Lower half of a drone's motor pod: it cools the speed controller and clamps the arm tube. Datum: rotor axis and tube axis; x outward, z up.

- Upper half meets it at z = 0. Outline: 72 round, neck 44 wide to x = -91, nose 30 wide at x = 46.5. Room inside: 64 round, 29 wide towards the tube.
- Its M3 clamp screws come down at x = -86 and -76.5, y = ±18.5. M2.5 screws go up into it at (±22, ±22).
- Tube: 30 mm, ending at x = -38; a 3.2 mm rivet from below at x = -85.5.
- Board: 62.6 round, on a pad at z = -6; M3 screws at (-2, ±20); 28 A a phase.
- Lamp and lens beyond x = 41, with a lead.
- Thrust 118 N on the rotor axis.
- Rain; the tube rises 5° outward.
- 200 a year.

Cooling and clamping both want solid metal, and 200 a year does not pay for a die, so it is milled from 6061-T6 and anodised.

The floor under the board's pad is 2 mm thick. Below it, 17 grooves, 2 wide and 5 deep at 4 mm pitch, roughly triple the underside's area. Shallower grooves run up the sides.

Two mm of floor is too little thread for the board's screws, so two 8 mm bosses reach down to z = -17. The M2.5 heads sit in counterbores among the fins.

Towards the arm the block thins to two rails, joined under the tube by two bands 2.5 mm thick. The split face is relieved by 0.5 mm there, so the M3 screws close on the tube and not on the other half. The rivet's head is sunk 1 mm into the inner band.

Water runs inward, so two 2 mm weep holes sit at the room's inner end. A 4 mm slot takes the lamp's lead.

The part in FreeCAD (millimetres):

```python
"""Heat sink."""

import math

import FreeCAD as App
import Part
from FreeCAD import Vector

M2_5 = 2.5
M3 = 3
M4 = 4
M5 = 5
CLEAR = {2: 2.4, M2_5: 2.9, M3: 3.4, M4: 4.5, M5: 5.5}
RIVET_HOLE = 3.3
CORNER_R = 3.2  # inside corners, for a 6 mm cutter
TUBE_D = 30
POD_D = 72
POD_BOTTOM = -13
POD_NOSE = 46.5
NOSE_W = 30
NOSE_ROOT = (26, 23)
POD_TAIL, NECK_W, NECK_BLEND, TUBE_END = -91, 44, 12, -38
CLAMP_SCREWS = [(x, y) for x in (-86, -76.5) for y in (-18.5, 18.5)]
POD_SCREWS = [(x, y) for x in (-22, 22) for y in (-22, 22)]
CLAMP_RIB_D = 9.2
POD_RIVET_X, POD_RIVET_Z, POD_RIVET_SEAT = -85.5, -16.5, 7  # sunk in the heat sink's band
POD_ROOM_D = 64
POD_BOSS_R = 4
POD_DUCT_W = 29
POD_SCREW_SEAT = 5
WEEP_D, WEEPS = 2, [(-32, -13.2), (-32, 13.2)]  # at the low end of the room
SINK_FLOOR, FIN_ROOT, FIN_TOP, FIN_GAP, FIN_DEPTH = -6, -8, -3, 2, 2
FIN_PITCH, FIN_FIRST, FIN_COUNT = 4, -68, 26
RAIL_BOTTOM, BAND_R, BAND_BLEND, BAND_END, WINDOW, WINDOW_W = -11, 17.5, 10.5, -36, (-80, -46), 22
CLAMP_GAP, CLAMP_GAP_END = 0.5, -48
SINK_BOSSES, SINK_BOSS_D, SINK_BOSS_Z = [(-2, -20), (-2, 20)], 8, -17
LAMP_X = 41
LAMP_DUCT = 4
BELOW = -BAND_R - 1  # clear of the lowest face
WIDE = 2 * POD_D  # clear of both sides


def block(x, y, z):
    """A box between three pairs of limits."""
    return Part.makeBox(x[1] - x[0], y[1] - y[0], z[1] - z[0], Vector(x[0], y[0], z[0]))


def bosses(d, start, end, places):
    """Upright cylinders between two heights."""
    return [Part.makeCylinder(d / 2, end - start, Vector(x, y, start)) for x, y in places]


def across(width):
    return -width / 2, width / 2


def round_corners(shape, radius, pick):
    """Fillet the upright edges whose centres are picked."""
    edges = [
        e for e in shape.Edges
        if isinstance(e.Curve, Part.Line) and abs(e.Curve.Direction.z) > 0.99 and pick(e.CenterOfMass)
    ]
    return shape.makeFillet(radius, edges)


FIN_GAPS = [FIN_FIRST + k * FIN_PITCH for k in range(FIN_COUNT)]


def pod_body():
    points = [
        (NOSE_ROOT[0], -NOSE_ROOT[1]), (POD_NOSE, -NOSE_W / 2), (POD_NOSE, NOSE_W / 2), NOSE_ROOT,
        (NOSE_ROOT[0], -NOSE_ROOT[1]),
    ]
    outline = Part.makePolygon([Vector(x, y, BELOW) for x, y in points])
    nose = Part.Face(outline).extrude(Vector(0, 0, -BELOW))
    neck = block((POD_TAIL, 0), across(NECK_W), (BELOW, 0))
    body = Part.makeCylinder(POD_D / 2, -BELOW, Vector(0, 0, BELOW))
    body = body.multiFuse([neck, nose]).removeSplitter()
    body = round_corners(body, NECK_BLEND, lambda c: POD_TAIL + 1 < c.x < 0 and abs(c.y) > 1)
    return round_corners(body, 8, lambda c: 0 < c.x < POD_NOSE - 1)


def pod_room():
    room = Part.makeCylinder(POD_ROOM_D / 2, -SINK_FLOOR, Vector(0, 0, SINK_FLOOR))
    room = room.fuse(block((TUBE_END - 4, 0), across(POD_DUCT_W), (SINK_FLOOR, 0)))
    room = room.cut(bosses(2 * POD_BOSS_R, SINK_FLOOR, 0, POD_SCREWS)).removeSplitter()
    return round_corners(
        room,
        CORNER_R,
        lambda c: c.x < TUBE_END
        or (abs(c.y) > POD_DUCT_W / 2 + 1 and math.hypot(c.x, c.y) > POD_ROOM_D / 2 - 0.1),
    )


def fin_ends(body):
    """The centres of the round ends of the grooves in one side."""
    ends = []
    for x in FIN_GAPS:
        line = Part.makeLine(Vector(x, 0, -1), Vector(x, POD_D, -1))
        ends.append((x, round(line.common(body).Length - FIN_DEPTH + FIN_GAP / 2, 1)))
    return ends


def side_groove(x, y, side):
    """A groove with a round inner end, open to the outside."""
    r = FIN_GAP / 2
    inner, outer = side * y, side * (y + 4 * FIN_GAP)
    a, b = Vector(x - r, inner, FIN_TOP), Vector(x + r, inner, FIN_TOP)
    arc = Part.Arc(a, Vector(x, side * (y - r), FIN_TOP), b).toShape()
    sides = Part.makePolygon([b, Vector(x + r, outer, FIN_TOP), Vector(x - r, outer, FIN_TOP), a])
    return Part.Face(Part.Wire([arc] + sides.Edges)).extrude(Vector(0, 0, -BAND_R))


pod = pod_body()
sink = pod.multiFuse(bosses(CLAMP_RIB_D, BELOW, 0, CLAMP_SCREWS)).removeSplitter()
sink = round_corners(sink, CORNER_R, lambda c: POD_TAIL + 0.1 < c.x < FIN_FIRST)
sink = sink.cut(block((LAMP_X, POD_NOSE + 1), across(WIDE), (-POD_D, 1)))
sink = sink.cut(block((BAND_END, POD_NOSE + 1), across(WIDE), (-POD_D, POD_BOTTOM)))

# leaves two rails, joined by the bands under the tube
waste = block((POD_TAIL, BAND_END), across(POD_D), (RAIL_BOTTOM - BAND_R, RAIL_BOTTOM))
waste = waste.cut(Part.makeCylinder(BAND_R, BAND_END - POD_TAIL, Vector(POD_TAIL, 0, 0), Vector(1, 0, 0)))
waste = waste.makeFillet(BAND_BLEND, [
    e for e in waste.Edges
    if isinstance(e.Curve, Part.Line)
    and abs(e.Curve.Direction.x) > 0.99
    and abs(e.CenterOfMass.z - RAIL_BOTTOM) < 0.01
    and abs(e.CenterOfMass.y) < BAND_R
])
sink = sink.cut(waste)
sink = sink.cut(block(WINDOW, across(POD_D), (BELOW, RAIL_BOTTOM)))
window = round_corners(block(WINDOW, across(WINDOW_W), (BELOW, 0)), CORNER_R, lambda c: True)
sink = sink.cut(window).removeSplitter()

# grooves between the fins, across the bottom
sink = sink.cut([
    block((x - FIN_GAP / 2, x + FIN_GAP / 2), across(WIDE), (POD_BOTTOM, FIN_ROOT))
    for x in FIN_GAPS if x > BAND_END
])
# and up the sides
sink = sink.cut([side_groove(x, y, side) for x, y in fin_ends(pod) for side in (1, -1)]).removeSplitter()

sink = sink.cut(bosses(SINK_BOSS_D + 2 * FIN_GAP, POD_BOTTOM, FIN_ROOT, SINK_BOSSES))
sink = sink.multiFuse(bosses(SINK_BOSS_D, SINK_BOSS_Z, FIN_ROOT, SINK_BOSSES)).removeSplitter()
sink = sink.cut(pod_room())
sink = sink.cut(block((0, POD_NOSE), across(LAMP_DUCT), (SINK_FLOOR, 0)))
sink = sink.cut(block((POD_TAIL, CLAMP_GAP_END), across(POD_D), (-CLAMP_GAP, 0)))
# 30 mm arm tube
sink = sink.cut(Part.makeCylinder(TUBE_D / 2, TUBE_END - POD_TAIL, Vector(POD_TAIL, 0, 0), Vector(1, 0, 0)))
sink = sink.removeSplitter()
sink = sink.cut(bosses(M3, BELOW, 0, CLAMP_SCREWS + SINK_BOSSES))
sink = sink.cut(bosses(CLEAR[M2_5], BELOW, 0, POD_SCREWS))
sink = sink.cut(bosses(POD_SCREW_SEAT, BELOW, FIN_ROOT, POD_SCREWS))
sink = sink.cut(bosses(WEEP_D, FIN_ROOT, SINK_FLOOR, WEEPS))
sink = sink.cut(bosses(RIVET_HOLE, BELOW, 0, [(POD_RIVET_X, 0)]))
sink = sink.cut(bosses(POD_RIVET_SEAT, BELOW, POD_RIVET_Z, [(POD_RIVET_X, 0)]))

result = sink.removeSplitter()
Part.show(result)
```
